When an air piston reaches the top of its stroke it has to stay there with the air off. A disc magnet, 12 mm round and 6 thick, sits in the piston's top. Your part is what it clings to, fixed in the aluminium lid above on the same axis.

Take the lid's lower face as datum. The magnet stops 0.6 mm below it, and your part must not stand below it either. There is room 13 mm round and 5 mm deep; an air passage lies beyond. The hold must clearly beat 5.5 N, which is the pull of the poles below plus the piston's weight. Compressed air, 5 to 70 °C. Quantity: 1,800 a year.

The magnet needs only a piece of soft steel to close on; a second magnet would add cost and a polarity to get wrong. S235 does the job, nickel plated against moisture in the air.

I match the magnet's 12 mm diameter. That is a stock size of bright bar, so the outside needs no turning: the lathe faces, chamfers and parts it. At 4 mm thick it stays within the 5 mm of room and can sit flush with the lid's face.

Across the 0.6 mm gap I expect about 13 N, more than twice the 5.5 N needed, to be confirmed by test. A 0.3 mm chamfer on one end leads it into its seat.

The part in CadQuery (millimetres):

```python
"""Keeper. A steel slug that the holding magnet clings to in the release position."""

import cadquery as cq

LEAD_IN = 0.3
KEEPER_D, KEEPER_H = 12, 4  # z = 0 sits flush with the lid's lower face

keeper = (
    cq.Workplane("XY")
    .circle(KEEPER_D / 2)
    .extrude(KEEPER_H)
    .faces(">Z")
    .edges()
    .chamfer(LEAD_IN)
)

result = keeper
```
